On top of a mixer's upright shaft sits the piece that gives the tray its 20° lean. Please design it.

Datum: the top of the belt pulley on which it rests, z = 0, with the shaft's axis as centre. The shaft is 7.97 mm across, ends at z = 15, and has a flat 3.5 mm from its axis. The tray's steel pin leans 20° and its axis crosses the shaft's at z = 44. Its lower end is 10.03 mm across and 12 mm long, below a 13 mm collar. The collar must seat 8 mm below the crossing, measured along the pin. The tray's carrier, 34 mm across, turns on the pin and ends 6 mm below the crossing.

A fixed post stands 25 mm from the shaft's axis. A hand on the tray bends both joints with 17 N m; the drive torque is 0.45 N m. The tilt must stay within 1°. Enclosed and dry. 2,000 a year.

Two bores at 20° to each other have to share one block without meeting. I turn it to 36 mm across from 6061-T6 bar, which leaves 7 mm to the fixed post, then tilt it in a 20° fixture. There the sloping top is cut and the pin's hole bored in the same set-up, so the face is square to the hole and the collar seats fully. This face lies 2 mm clear of the carrier.

The pin is a press fit: 10.03 mm in a 10 mm hole. Over 12 mm of grip, 17 N m causes 17,000 × 6 / (10 × 12²) = 71 MPa at the edges, well below the alloy's yield of about 275 MPa. The hole is 13.5 mm deep, so the collar stops the pin and not the floor. A 0.4 mm lead-in starts it straight.

The shaft's bore is 8 mm, 16.5 mm deep, with over 5 mm of metal left between it and the pin's hole. Two M4 set screws, 7 mm apart, bear on the flat.

CAD program (CadQuery, mm):

```python
"""Crank hub."""

import cadquery as cq

TILT, PIVOT = 20, 142  # the pin's axis crosses the shaft's 142 above the table; less HUB_Z, that is z = 44
LARGE_HUB = 7
PULLEY_RIM = 9
BORE = 10
SHAFT_D = 8
PULLEY_Z = 82
HUB_Z = PULLEY_Z + LARGE_HUB + PULLEY_RIM
HUB_D, HUB_BORE_DEPTH, HUB_SCREWS = 36, 16.5, (4.5, 11.5)
HUB_FACE = -8
PIN_GRIP = 12
LEAD_IN = 0.4

hub = (
    cq.Workplane("XY")
    .circle(HUB_D / 2)
    .extrude(PIVOT - HUB_Z)
    .cut(cq.Workplane("XY").circle(SHAFT_D / 2).extrude(HUB_BORE_DEPTH))
    .faces("<Z")
    .edges()
    .chamfer(0.5)
)

slope = cq.Plane(
    cq.Location((0, 0, PIVOT - HUB_Z), (TILT, 0, 0)) * cq.Location((0, 0, HUB_FACE))
)
hub = hub.cut(cq.Workplane(slope).rect(2 * HUB_D, 2 * HUB_D).extrude(HUB_D))
hub = (
    hub.copyWorkplane(cq.Workplane(slope))
    .pushPoints([(0, 0)])
    .cskHole(BORE, BORE + 2 * LEAD_IN, 90, depth=PIN_GRIP + 1.5)
)

screws = (
    cq.Workplane("YZ")
    .pushPoints([(0, z) for z in HUB_SCREWS])
    .circle(2)
    .extrude(-HUB_D)
)

result = hub.cut(screws)
```
